Each driven wheel of our mower gets its own shaft, so that the gearbox carries no wheel load. That makes 60,000 a year.

Measure z outward from the shaft's inner end, in mm. The gearmotor's output is 8 across with two flats 4.95 apart, and reaches from the inner end to z = 9.5. Two 6001 bearings (bore 12, width 8) lie at z 14 to 22 and 28 to 36; their inner rings are 17 across. A rubber lip seal for 12 mm runs at z 38.5 to 45.5. A drive disc, 5 thick with a 12 bore and flats 10 apart, sits from z = 47. The wheel's hub follows, a tube of glass-filled polypropylene with a 12.2 bore, 19 across, and a 3 mm washer closes on it at z = 68 under an M8 locking nut, 9.2 high, which is tightened to 2.5 N m.

Torque is 2.35 N m, 5 at peak. Shocks of 90 N act at z = 65. Wet grass and fertiliser get at the outer end.

Round seats, a seal track and a thread on one axis mean turning. Stainless steel 303 cuts freely and resists wet grass. The bearing and seal tracks are ground.

A collar 18 mm across and 14 mm long stops at the first bearing; its end is turned down to 16 mm, so it touches only the inner ring. A circlip groove at z = 36 holds the second. There the shaft is 11.5 mm thick, and 90 N at 29 mm gives 17 MPa.

A slot 5 mm wide and 10 mm deep crosses the collar. It takes the gearmotor's flats with a little play, so torque passes but bending doesn't.

Flats 10 mm apart start at z = 47 for the drive disc. The shoulder for the washer is at z = 68.2, so that the nut clamps on steel and the hub keeps 0.2 mm of play. That allows for a moulded hub 0.1 mm too long, and for 0.05 mm each on the disc and the shaft. The wheel needs no squeeze, as its ribs stand in notches of the drive disc. A shoulder at z = 67.8, which the washer would meet once the hub is squeezed by 0.2 mm, is out of the nut's reach: at a modulus of 5 GPa the squeeze takes about 10 kN, and 2.5 N m gives only 1.6 kN, or 0.03 mm. The washer would stop 0.17 mm short of that shoulder and clamp on plastic, which creeps. More torque won't do, as 10 kN puts over 300 MPa on the 6.4 mm neck beside the thread, and 303 yields at about 240. The M8 end brings the length to 81.2 mm, enough to pass right through the nut.

CAD program (CadQuery, mm):

```python
"""Wheel shaft. Runs in its own two bearings, between its collar and a circlip. The slot in the collar takes the greased tang of the gearmotor's shaft, and passes on torque only. Flats for the drive disc, and an M8 end."""

import cadquery as cq

WHEEL_FACE = 183
NUT_SEAT = -14
HUB_END = -30
SOCKET_FACE = 134
BEARINGS_AT = (-19, -5)
COLLAR_D, COLLAR_L, SHAFT_D, SHAFT_AF, SLOT_W, SLOT_L = 18, 14, 12, 10, 5, 10
DRIVE_DISC_T = 5
WHEEL_BEARING = (28, 8)
SHAFT_START = SOCKET_FACE + BEARINGS_AT[0] - COLLAR_L  # the shaft's lengths run from here
CIRCLIP_GROOVE = (11.5, SOCKET_FACE + BEARINGS_AT[1] + WHEEL_BEARING[1] - SHAFT_START, 1.1)  # for DIN 471 12 x 1: diameter, place, width
SHAFT_FLATS, SHAFT_SHOULDER = WHEEL_FACE + HUB_END - DRIVE_DISC_T - SHAFT_START, WHEEL_FACE + NUT_SEAT + 0.2 - SHAFT_START  # the washer clamps on the shoulder, 0.2 clear of the hub
SHAFT_L, THREAD_D, RELIEF_D, RELIEF_W = SHAFT_SHOULDER + 13, 8, 6.4, 2

SHAFT_CHAMFER = 0.8
SHAFT_PROFILE = [(COLLAR_D / 2 - 0.5, 0), (COLLAR_D / 2, 0.5), (COLLAR_D / 2, COLLAR_L - 1), (COLLAR_D / 2 - 1, COLLAR_L), (SHAFT_D / 2, COLLAR_L), (SHAFT_D / 2, SHAFT_SHOULDER - 1.5), (SHAFT_D / 2 - 0.6, SHAFT_SHOULDER),
                 (RELIEF_D / 2, SHAFT_SHOULDER), (RELIEF_D / 2, SHAFT_SHOULDER + RELIEF_W), (THREAD_D / 2, SHAFT_SHOULDER + RELIEF_W), (THREAD_D / 2, SHAFT_L - SHAFT_CHAMFER), (THREAD_D / 2 - SHAFT_CHAMFER, SHAFT_L)]


def grooved_pin(profile, groove):
    d, at, width = groove
    pin = cq.Workplane("XZ").polyline(profile).close().revolve(360, (0, 0, 0), (0, 1, 0))
    ring = cq.Workplane("XY").workplane(offset=at).circle(d).circle(d / 2).extrude(width)
    return pin.cut(ring)


flats = (
    cq.Workplane("XY")
    .workplane(offset=SHAFT_FLATS)
    .pushPoints([(0, side * (SHAFT_AF / 2 + 2)) for side in (-1, 1)])
    .rect(SHAFT_D, 4)
    .extrude(SHAFT_L - SHAFT_FLATS)
)
slot = cq.Workplane("XY").rect(2 * COLLAR_D, SLOT_W).extrude(SLOT_L)

shaft = grooved_pin([(0, 0), *SHAFT_PROFILE, (0, SHAFT_L)], CIRCLIP_GROOVE).cut(flats).cut(slot)

result = shaft
```
